The lifting arm of a manipulator ends its travel against two polyurethane buffers, one above and one below its tail. Design the piece that carries a buffer. It spans two parallel steel frame plates whose inner faces are 152 mm apart, and the frame is a weldment.

The buffer is 80 mm across and 30 mm high, with a central M12 stud 18 mm long, and its whole back must be supported. It sits midway between the plates. The worst case is the lift cylinder at 8 bar holding the raised arm on its stop, with the arm's weight ignored: 24 kN, spread over the buffer's face. The piece is inside covers, indoors. Each machine has two, so 80 a year.

A short beam between two plates is simplest as flat bar: S355, sawn to 152 mm, tapped in the middle and welded in at both ends. It is 80 mm wide, so the buffer's full diameter has steel behind it.

Thickness follows from bending. Taken as freely supported, with 24 kN spread over 80 mm, the middle sees 24,000 × (152/4 − 80/8) = 672,000 Nmm. The M12 hole leaves 68 mm of width. At 20 mm thick the section modulus is 4,530 mm³ and the stress 148 MPa. A 12 mm bar would reach 412 MPa and yield.

The 20 mm also takes the whole 18 mm stud, so nothing stands out behind. The thread runs right through, which is easier to tap than a blind hole. One bar serves both positions.

CAD program (CadQuery, mm):

```python
"""Stop bar."""

import cadquery as cq

UPRIGHT_IN = 76
STOP_BAR = (80, 20)
LIFT_BUFFER = (80, 30, 12, 18)

result = (
    cq.Workplane("XY")
    .box(STOP_BAR[0], 2 * UPRIGHT_IN, STOP_BAR[1])
    .translate((0, 0, -STOP_BAR[1] / 2))
    .faces(">Z")
    .workplane(origin=(0, 0, 0))
    .hole(LIFT_BUFFER[2])
)
```
